- Holds an underwater flash light on the end of a bar, and lets a diver or deckhand aim it by hand.
- Datum: the bar's axis at the stop screw; the bar's free end points to −x, y is aft, z up.
- Bar: 14 mm across, ending at x = −12. An M4 stop screw, driven in from aft once the clamp is on, crosses it at x = 0 and reaches from y = 13.5 aft to y = −11.5 in front.
- Light: 84 × 51 × 45 mm, hung below the bar by two M4 threads 30 mm apart in its top face.
- Aim: ±30° about the bar, held against 2 N m; toe-in from 6° to 17°.
- If the lock works loose, the light must stay on the bar.
- Sea water and sand, 100 N knocks; it must drain. 60 a year.

Two adjustments and a captive stop in one small piece call for curved slots and trapped nuts. Powder-printed PA12 forms them directly and does not corrode.

A 32 mm long body slips over the bar with a 14.3 mm socket. The outer end is closed, with a 4 mm drain hole. Two M4 screws in front lock it. To hold 2 N m at a 7 mm radius, with friction of about 0.2 at the screw tips and the opposite wall, each must press with 360 N. Their nuts drop into pockets from the bore and bear on 3.4 mm of wall, so the plastic carries no thread.

The stop screw runs in a slot that ends the aim at ±30°. Since the slot has closed sides, a loosened clamp cannot slide off.

Below, a 7 mm plate reaches outward over the light. One bolt is the pivot; the other runs in an arc slot of 30 mm radius that covers 6° to 17° of toe-in.

CAD program (CadQuery, mm):

```python
"""Left panel clamp."""

import math

import cadquery as cq

CLEAR = {2: 2.4, 2.5: 2.9, 3: 3.4, 4: 4.5, 5: 5.5, 6: 6.6}
HEX = {3: 5.5, 4: 7, 5: 8, 16: 24}
NUT_T, NUT_SEAT = 3.2, 10.6  # the nut of a bar's lock screw, and how far from the bar's axis it bears
BAR_D = 14
CLAMP_HALF = 16
CLAMP_SOCKET = 12
CLAMP_SCREW_X = 8.5
CLAMP_FRONT = 14
CLAMP_BACK, CLAMP_DROP, CLAMP_PLATE_T, CLAMP_PIVOT = 13.5, 16, 7, (22, -5)
UPPER_TOE = 6
LOWER_TOE = 17
AIM = 30
STOP_SCREW = 4
STOP_REACH = 12
PANEL_BOLT_X = (2, 32)
SIDES = (1, -1)


def polar(radius, degrees):
    angle = math.radians(degrees)
    return (radius * math.cos(angle), radius * math.sin(angle))


def prism(points, start, end, plane="XY"):
    """A prism through (u, v) or (u, v, corner radius)."""
    base = cq.Workplane(plane).workplane(offset=start)
    body = base.polyline([p[:2] for p in points]).close().extrude(end - start)
    for u, v, radius in (p for p in points if len(p) == 3):
        middle = base.plane.toWorldCoords((u, v, (end - start) / 2))
        body = body.edges(cq.selectors.NearestToPointSelector(middle.toTuple())).fillet(radius)
    return body


def make_panel_clamp():
    """x runs outward along the bar and y aft; the panel hangs below."""
    x, y = CLAMP_PIVOT
    span = PANEL_BOLT_X[1] - PANEL_BOLT_X[0]
    clamp = prism(
        [(-CLAMP_FRONT, -CLAMP_DROP), (CLAMP_BACK, -CLAMP_DROP), (CLAMP_BACK, 12.5, 10), (-CLAMP_FRONT, 12.5, 8)],
        -CLAMP_HALF, CLAMP_HALF, "YZ",
    )
    clamp = clamp.faces("<X or >X").edges("not <Z").fillet(3)
    clamp = clamp.union(prism(
        [(-CLAMP_HALF + 3, -CLAMP_FRONT + 1), (x, -23, 20), (x + span + 9, -23, 9), (x + span + 9, 6, 12), (-CLAMP_HALF + 3, 10)],
        -CLAMP_DROP, CLAMP_PLATE_T - CLAMP_DROP,
    ))
    clamp = clamp.cut(
        cq.Workplane("YZ", origin=(CLAMP_SOCKET, 0, 0)).circle((BAR_D + 0.3) / 2).extrude(-2 * CLAMP_HALF)
    )
    # drains the socket
    clamp = clamp.cut(cq.Workplane("YZ", origin=(CLAMP_HALF, 0, 0)).circle(4 / 2).extrude(-CLAMP_HALF))

    # the stop screw's slot, blind in front
    ends, width = [polar(1, side * (AIM - 1)) for side in SIDES], CLEAR[STOP_SCREW]
    front = (
        cq.Workplane("YZ", origin=(-width / 2, 0, 0))
        .lineTo(*polar(STOP_REACH, 180 - (AIM - 1)))
        .threePointArc((-STOP_REACH, 0), polar(STOP_REACH, 180 + (AIM - 1)))
        .close()
        .extrude(width)
    )
    clamp = clamp.cut(front)
    clamp = clamp.cut(prism([(0, 0), *[(20 * v, 20 * w) for v, w in ends]], -width / 2, width / 2, "YZ"))
    for v, w in ends:
        along = cq.Plane(origin=(0, -STOP_REACH * v, -STOP_REACH * w), xDir=(1, 0, 0), normal=(0, v, w))
        clamp = clamp.cut(cq.Workplane(along).circle(width / 2).extrude(3 * STOP_REACH))

    # Lock screws for a bar along x: each nut goes in from the bore and bears on the wall in front of it.
    corners = [polar((HEX[4] / 2 + 0.15) / math.cos(math.pi / 6), 30 + 60 * i) for i in range(6)]
    for side in SIDES:
        pocket = [(side * CLAMP_SCREW_X + u, v) for u, v in corners]
        clamp = clamp.cut(prism(pocket, -(NUT_T / 2 + 0.4), NUT_SEAT, "XZ"))
    clamp = clamp.cut(
        cq.Workplane("XZ")
        .pushPoints([(side * CLAMP_SCREW_X, 0) for side in SIDES])
        .circle(CLEAR[4] / 2)
        .extrude(CLAMP_FRONT + 1)
    )

    pivot = cq.Workplane("XY", origin=(x, y, -CLAMP_DROP))
    clamp = clamp.cut(pivot.circle(CLEAR[4] / 2).extrude(CLAMP_PLATE_T))
    # sets the toe-in
    inner, outer = span - CLEAR[4] / 2, span + CLEAR[4] / 2
    middle = -(LOWER_TOE + UPPER_TOE) / 2
    slot = (
        pivot.moveTo(*polar(outer, -LOWER_TOE))
        .threePointArc(polar(outer, middle), polar(outer, -UPPER_TOE))
        .tangentArcPoint(polar(inner, -UPPER_TOE), relative=False)
        .threePointArc(polar(inner, middle), polar(inner, -LOWER_TOE))
        .tangentArcPoint(polar(outer, -LOWER_TOE), relative=False)
        .close()
        .extrude(CLAMP_PLATE_T)
    )
    return clamp.cut(slot)


piece = make_panel_clamp()

result = piece.mirror("YZ")
```
